- Job: to bridge the top of a wafer dryer's stand and carry two of the four rubber mounts under its process module. One design serves the front and the rear place.
- Positions count from the bar's middle, to the right as seen from the front. It lies on two 304 rails whose tops run from 220 to 260 mm on each side. The cabinet walls begin at 260 mm.
- Mounts: 40 mm in diameter, at ±175 mm, each with an M8 stud 10 mm long.
- At the rear place it also holds a braking resistor, 40 mm wide, by two M5 screws at -55 and 115 mm, and an M5 earth screw at -87.5 mm.
- Load: the module is estimated at 70 kg. When it slides out forward, all its weight passes over the front bar: 70 × 9.81 / 2 = 343 N on each mount.
- Damp air, vibration.
- 80 a year.

The mounts stand 45 mm inside the rails, so the bar works in bending. I use 50 × 10 mm flat bar in 304, welded on top of the rails. At a mount the moment is 343 × 45 = 15,400 N mm. With the 8 mm hole taken off the width, the section modulus is 42 × 10² / 6 = 700 mm³, which gives 22 MPa.

The 10 mm thickness also takes the whole M8 stud in a tapped hole, eight turns, with no nut to reach from below. The 50 mm width leaves 5 mm of steel on each side of the 40 mm mount.

At 500 mm long, the bar laps 30 mm onto each rail for its weld and stops 10 mm short of the cabinet walls.

Three M5 threads take the resistor and the earth screw. Only the rear bar uses them, but both bars get them, so there is one part and one drilling jig.

The model, in OpenSCAD:

```openscad
// Mount bar.

$fn = 96;

WIDTH = 540;
SHEET = 10;
MOUNT_X = 175;
TUBE = 40;
BAR_W = 50;
BAR_T = 10;
RESISTOR_X = 30;  // on the rear mount bar
RESISTOR_PITCH = 170;
INSIDE = WIDTH / 2 - SHEET;
POST_X = INSIDE - TUBE / 2;
BAR_L = 2 * POST_X + TUBE / 2;
eps = 0.01;

// Hole centres along the bar
MOUNT_HOLES = [-MOUNT_X, MOUNT_X];
STAND_EARTH = -MOUNT_X / 2;
RESISTOR_HOLES = [RESISTOR_X - RESISTOR_PITCH / 2, RESISTOR_X + RESISTOR_PITCH / 2];
MOUNT_BAR_TAPS = concat([STAND_EARTH], RESISTOR_HOLES);

// Through holes of diameter d at the given x positions
module drill(places, d) {
    for (x = places)
        translate([x, 0, -eps])
            cylinder(d = d, h = BAR_T + 2 * eps);
}

difference() {
    translate([-BAR_L / 2, -BAR_W / 2, 0])
        cube([BAR_L, BAR_W, BAR_T]);
    drill(MOUNT_HOLES, 8);
    drill(MOUNT_BAR_TAPS, 5);
}
```
